- Ring that fixes a robot's wrist, with its roll gearbox, to the end of the forearm. It comes off whenever a wrist is changed.
- z = 0 on the forearm's end face, z forward.
- Forearm: 140 mm register 8 mm deep, twelve M6 threads on a 166 mm circle 12°, 22° and 32° either side of top and bottom, and a 6 mm dowel on the same circle, at the right looking forward. Its end is 188 mm across.
- Gearbox: seats at z = 21; 118 mm spigot behind, 146 mm flange in front, front face at z = 55. Twelve M5 on a 132 mm circle, 11.25°, 33.75° and 56.25° above and below either side, and a slot for a 6 mm dowel on that circle, 11.25° left of top looking forward. Oil plugs top and bottom at z = 28.5.
- Wrist fork, turned by the gearbox: a 4 mm hole for the zeroing pin, 82 mm below the axis, in a lug whose face is at z = 60.
- Roll torque 700 Nm at peak. The 45 kg load hangs up to 737 mm ahead of z = 0.
- Splashes and knocks. 600 a year.

All the seats are round and share one axis, so I turn the ring from 6061-T6; a casting would need the same cuts plus a pattern.

It is 182 mm across, just inside the forearm's end, and reaches z = 55, flush with the gearbox's front. A 4 mm spigot behind z = 0 makes it 59 mm long overall. The gearbox sits inside it, in a 148 mm bore, so the joint adds little length. That leaves a 17 mm wall, and the M6 screws run lengthwise through it. Their heads are sunk 7 mm, for 48 mm of grip.

Twelve screws at about 8 kN, with friction 0.15 and 83 mm radius, hold 1,195 Nm against 700 Nm. I stop at 8 kN because each head bears on only 35 mm² of aluminium: that is 229 MPa, and 6061-T6 may yield from 240 MPa. The payload tilts the joint with 441 N × 0.737 m = 325 Nm.

Two 12 mm windows between the screws reach the gearbox's oil plugs. A 4 mm reamed hole in the front face takes a pin for zeroing the roll axis.

The part in CadQuery (millimetres):

```python
"""Wrist root. +y points down, and +x to the right looking forward."""

import math
import cadquery as cq

WIDE_SLIP = 0.15  # for spigots over 100 mm
SEAT_FIT = 0.02  # dowel seats are this much under size
LEAD_IN = 0.5
PITCH = {3: 0.5, 4: 0.7, 5: 0.8, 6: 1, 8: 1.25, 10: 1.5, 12: 1.75, 14: 1.5, 16: 2, 30: 1.5, 32: 1.5}
TAP_DRILL = {3: 2.5, 4: 3.3, 5: 4.2, 6: 5, 8: 6.8, 10: 8.5, 12: 10.2, 14: 12.5, 16: 14, 32: 30.5}
CLEAR = {4: 4.5, 5: 5.5, 6: 6.6, 8: 9, 10: 11, 12: 13.5, 16: 17.5}
COUNTERBORE = {5: 9.5, 6: 11, 8: 15, 10: 18, 12: 20, 16: 26}
DOWELS = {6: (16, 9.5), 10: (24, 12)}  # ISO 2338: length, and how much of it is pressed in
SMALL = {"spigot": 118, "flange": 146, "case_pcd": 132, "case_n": 16, "case_screw": 5, "dowel": 6, "oil": 7.5}
ZERO_D = 4
ROOT_ZERO_R = 82
ROOT_D, ROOT_LENGTH, ROOT_SEAT, ROOT_PILOT_D, ROOT_PCD, ROOT_GRIP = 182, 55, 21, 140, 166, 48
ROOT_SCREWS = [way * (90 + step) for way in (1, -1) for step in (-32, -22, -12, 12, 22, 32)]


def polar(r, angle):
    return r * math.cos(math.radians(angle)), r * math.sin(math.radians(angle))


def circle(pcd, angles):
    """Points of a bolt circle."""
    return [polar(pcd / 2, a) for a in angles]


def case_angles(reducer):
    """The small reducer has no screws at the four places nearest top and bottom."""
    angles = [(k + 0.5) * 360 / reducer["case_n"] for k in range(reducer["case_n"])]
    return [a for a in angles if abs(a % 180 - 90) > 15]


# The turned body, with a lead-in chamfer on every square outer corner
pilot_r = (ROOT_PILOT_D - WIDE_SLIP) / 2
outer_r = ROOT_D / 2
spigot_r = SMALL["spigot"] / 2
flange_r = (SMALL["flange"] + 2) / 2
section = [
    (spigot_r + LEAD_IN, -4),
    (pilot_r - LEAD_IN, -4),
    (pilot_r, -4 + LEAD_IN),
    (pilot_r, 0),
    (outer_r - LEAD_IN, 0),
    (outer_r, LEAD_IN),
    (outer_r, ROOT_LENGTH - LEAD_IN),
    (outer_r - LEAD_IN, ROOT_LENGTH),
    (flange_r + LEAD_IN, ROOT_LENGTH),
    (flange_r, ROOT_LENGTH - LEAD_IN),
    (flange_r, ROOT_SEAT),
    (spigot_r + LEAD_IN, ROOT_SEAT),
    (spigot_r, ROOT_SEAT - LEAD_IN),
    (spigot_r, -4 + LEAD_IN),
]
body = cq.Workplane("XZ").polyline(section).close().revolve(360, (0, 0, 0), (0, 1, 0))

# Root screws and the zero pin, from the front face
front = cq.Workplane("XY", origin=(0, 0, ROOT_LENGTH))
body = (
    body.copyWorkplane(front)
    .pushPoints(circle(ROOT_PCD, ROOT_SCREWS))
    .cboreHole(CLEAR[6], COUNTERBORE[6], ROOT_LENGTH - ROOT_GRIP)
    .copyWorkplane(front)
    .pushPoints(circle(2 * ROOT_ZERO_R, [90]))
    .hole(ZERO_D, 10)
)

# The tapped ring and the dowel hole under the reducer's case
seat = cq.Workplane("XY", origin=(0, 0, ROOT_SEAT))
case_screws = circle(SMALL["case_pcd"], case_angles(SMALL))
body = (
    body.copyWorkplane(seat)
    .pushPoints(case_screws)
    .hole(SMALL["case_screw"], 12)
    .copyWorkplane(seat)
    .pushPoints(case_screws)
    .hole(TAP_DRILL[SMALL["case_screw"]], 12 + 3 * PITCH[SMALL["case_screw"]])
    .copyWorkplane(seat)
    .pushPoints(circle(SMALL["case_pcd"], [258.75]))
    .hole(SMALL["dowel"] - SEAT_FIT, DOWELS[SMALL["dowel"]][1] + 0.5)
)

# The root slips over this dowel
dowel_hole = (
    cq.Workplane("XY")
    .pushPoints(circle(ROOT_PCD, [0]))
    .circle((6 + SEAT_FIT) / 2)
    .extrude(DOWELS[6][0] - DOWELS[6][1] + 0.5)
)

# over the gearbox's oil plugs
windows = (
    cq.Workplane("XZ")
    .center(0, ROOT_SEAT + SMALL["oil"])
    .circle(12 / 2)
    .extrude(ROOT_D / 2 + 1, both=True)
)

result = body.cut(dowel_hole).cut(windows)
```
